Sprung pedal keys return against the underside of a wooden rail. This piece silences them and sets their rest height.

Datum: middle of the rail's underside; x along it, y across.

- Rail: 1,037 x 30 mm.
- Keys: 25, each 21 or 24 mm wide, pressing up with about 14 N. The outermost edges reach x = -493 and 474.
- Guide pins, 6 mm, pass through to the rail. For n = 0, 2 ... 28: a = 33.5(n - 16), t = atan(a/3000), d = 16.75 cos t + 0.75. Centres: x = 58 + a ± d cos t, y = ∓ d sin t.
- Washers, 12 mm across, bear directly on the rail at x = -310.5, -42.5, 158.5 and 426.5, y = 0.
- Keys may rest up to 5 mm below the rail.
- Replaceable after years of play; 400 a year.

Felt is quiet at the small pressure here: 14 N over a 24 x 30 mm contact is about 0.02 MPa. One strip serves all 25 keys. Separate pads would mean 10,000 pieces a year to place, and any difference in their thickness would show as uneven keys.

The strip is 4 mm thick and as wide as the rail. At 1,020 mm long it covers the outermost keys with at least 17 mm to spare.

Thirty 7 mm holes pass the 6 mm pins with 0.5 mm all round, so the felt does not drag on them when the rail is lifted off. Four 14 mm holes clear the washers, which must clamp on wood; felt under them would creep and let the bolts go slack. The narrowest web, between a washer hole and a pin hole, is over 5 mm. A steel-rule die cuts the outline and all the holes in one stroke.

CAD program (FreeCAD, mm):

```python
"""Up felt. The origin is 4 mm below the brief's datum, z up: the face at z = 4 lies against the rail."""

from math import atan, cos, sin

import FreeCAD as App
import Part
from FreeCAD import Vector

PITCH, FAN_R, FAN_X, FAN_PLACE = 33.5, 3000, 58, 16
NATURALS = range(0, 29, 2)
TIES = (5, 13, 19, 27)
NATURAL_W = 24
LEVER_W = 21
PIN_D = 6
UPPER_W = 30
UP_FELT = 4
FELT_L = 1020


def fan(n):
    """Place along the felt and angle of key n."""
    aside = (n - FAN_PLACE) * PITCH
    return FAN_X + aside, -atan(aside / FAN_R)


def pin(n, side):
    x, angle = fan(n)
    reach = side * (PITCH * cos(angle) / 2 + (NATURAL_W - LEVER_W) / 4)
    return x + reach * cos(angle), reach * sin(angle)


def hole(x, y, diameter):
    return Part.makeCylinder(diameter / 2, UP_FELT + 2, Vector(x, y, -1))


PINS = [pin(n, side) for n in NATURALS for side in (-1, 1)]

felt = Part.makeBox(FELT_L, UPPER_W, UP_FELT, Vector(-FELT_L / 2, -UPPER_W / 2, 0))
corners = [e for e in felt.Edges if abs(e.Vertexes[0].Z - e.Vertexes[1].Z) > UP_FELT / 2]
felt = felt.makeFillet(1, corners)

holes = [hole(fan(n)[0], 0, 14) for n in TIES]
holes += [hole(x, y, PIN_D + 1) for x, y in PINS]

result = felt.cut(holes)
Part.show(result)
```
